This part joins a welded box column to its floor frame, so that the column can be bolted on at the customer's site. Measure y backward from the column's front face and x from its middle.

- Column: 775 mm wide, from y = 0 to 580 mm. Its four walls are welded on top of this part.
- Below lie two flat seat bars, at y = -80 to 21.6 and y = 558.4 to 660 mm.
- Each bar has five M20 threads at x = -320, -160, 0, 160 and 320 mm; the rows lie at y = -44.2 and 624.2 mm.
- At worst the front bar is pressed with 75 kN and the rear row pulled with 52 kN.
- Bolts must be reachable from outside the column.
- 30 a year.

The bolt rows lie 44.2 mm outside the column's front and back, so the part is a flat plate that stands out 80 mm on both sides. It is 775 x 740 mm and covers both seat bars to their outer edges. A spanner reaches every bolt from outside.

The overhang bends when the column pulls. Each rear bolt carries 52 / 5 = 10.4 kN at 44.2 mm from the wall, or 460 N m on a strip 160 mm wide. In 19.05 mm plate that gives 48 MPa, well inside S235, so no gussets are needed between the bolts.

The holes are 22 mm for M20, which leaves 2 mm to find ten threads under a heavy column. Outline and holes are laser cut in one go. The corners have a radius of 10 mm.

The part in build123d (millimetres):

```python
"""Column foot."""

from collections import namedtuple
from build123d import *

DOWN = (0, 0, -1)
HANGING = (Align.CENTER, Align.CENTER, Align.MAX)
Holes = namedtuple("Holes", "kind d points depth along thread pitch sink", defaults=(DOWN, None, None, None))
G14 = 13.16
G38 = 16.66
GLAND_THREAD = 25
TAP_DRILLS = {3: 2.5, 4: 3.3, 5: 4.2, 6: 5, 8: 6.8, 10: 8.5, 14: 12, 16: 14, 20: 17.5, G14: 11.8, G38: 15.5, GLAND_THREAD: 23.5}


def through(kind, d, points, thickness, **more):
    """Holes through a plate that lies on z = 0."""
    return Holes(kind, d, [(x, y, thickness) for x, y in points], thickness, **more)


def grid(xs, ys):
    return [(x, y) for x in xs for y in ys]


def pair(half, middle=0):
    return (middle + half, middle - half)


def row(first, pitch, count):
    return [first + pitch * i for i in range(count)]


T19 = 19.05
BASE_REAR = 660
BASE_TUBE_W = 101.6
FOOT_FRONT = -80
SEAT_YS = (FOOT_FRONT + BASE_TUBE_W / 2, BASE_REAR - BASE_TUBE_W / 2)
FOOT_BOLT_XS, FOOT_BOLT_OUT = row(-320, 160, 5), 15
FOOT_BOLTS = grid(FOOT_BOLT_XS, (SEAT_YS[0] - FOOT_BOLT_OUT, SEAT_YS[1] + FOOT_BOLT_OUT))
FOOT_HOLES = [through("cut", 22, FOOT_BOLTS, T19)]
COL_W = 775


def drill(*sets):
    """Cuts sets of Holes into the part that is being built."""
    for h in sets:
        with Locations(*[Plane(p, z_dir=-Vector(h.along)) for p in h.points]):
            if h.thread:
                Cylinder(TAP_DRILLS[h.d] / 2, h.depth, align=HANGING, mode=Mode.SUBTRACT)
            Cylinder(h.d / 2, h.thread or h.depth, align=HANGING, mode=Mode.SUBTRACT)
            if h.sink:
                Cone(h.d / 2, h.sink / 2, (h.sink - h.d) / 2, align=HANGING, mode=Mode.SUBTRACT)


def panel(xs, ys, mode=Mode.ADD):
    """A rectangle between two values on each axis of the sketch."""
    with Locations((sum(xs) / 2, sum(ys) / 2)):
        Rectangle(abs(xs[1] - xs[0]), abs(ys[1] - ys[0]), mode=mode)


xs = pair(COL_W / 2)
ys = (FOOT_FRONT, BASE_REAR)
thickness = T19
holes = FOOT_HOLES
corner = 10

with BuildPart() as plate:
    with BuildSketch() as sketch:
        panel(xs, ys)
        if corner:
            fillet(sketch.vertices(), corner)
    extrude(amount=thickness)
    drill(*holes)

result = plate.part
```
